We need the piece that holds a hollow plastic end cover onto the side of a bench instrument. Take the outer face of the side frame as zero. The frame is a 10 mm aluminium plate with a 4.5 mm hole at each fixing point, and only its inner face can be reached once the cover is on. The cover is 3 mm ABS; its flat inside face lies 72 mm out from the frame and is about 100 mm wide there, centred on the hole. No fixing may show on the outside.

Two of these carry one cover, which weighs about 1.1 kg and doesn't rest on the frame. The room is at 15 to 32 °C and the cover gets wiped down. Four per instrument, 1,200 a year.

The post has to span 72 mm, join the cover invisibly and take a screw from inside the frame. I turn it from ABS bar, the cover's own material, so that it can be cemented to the inside face.

A plain 25 mm round gives 491 mm² of joint and a wide seat on the frame. Each post carries about 5.5 N. At 72 mm that is roughly 400 N mm, and over the 12.5 mm seat radius it pulls the screw with only 32 N.

The frame end has an M4 thread 12 mm deep. An M4 x 20 screw through the 10 mm plate engages 10 mm of it, which suits a soft plastic. The length is exactly 72 mm, so the cover's rim stays where the cover's own shape puts it. There are no other features, and each post is one turning and one tapped hole.

CAD program (FreeCAD, mm):

```python
"""Cover post."""

import FreeCAD as App
import Part
from FreeCAD import Vector

DOWN = Vector(0, 0, -1)
ORIGIN = Vector(0, 0, 0)
PITCH = {2: 0.4, 2.5: 0.45, 3: 0.5, 4: 0.7, 5: 0.8, 6: 1, 8: 1, 10: 1, 12: 1}  # M8 to M12 are fine threads
COVER_D = 75
COVER_T = 3


def drill(shape, d, depth, normal, points):
    return shape.cut([Part.makeCylinder(d / 2, depth, p, -normal) for p in points])


def tap(shape, m, depth, normal, points):
    """A blind thread, with its core hole three pitches deeper."""
    shape = drill(shape, m, depth, normal, points)
    return drill(shape, m - PITCH[m], depth + 3 * PITCH[m], normal, points)


p = Part.makeCylinder(25 / 2, COVER_D - COVER_T)
p = tap(p, 4, 12, DOWN, [ORIGIN])

result = p
Part.show(result)
```
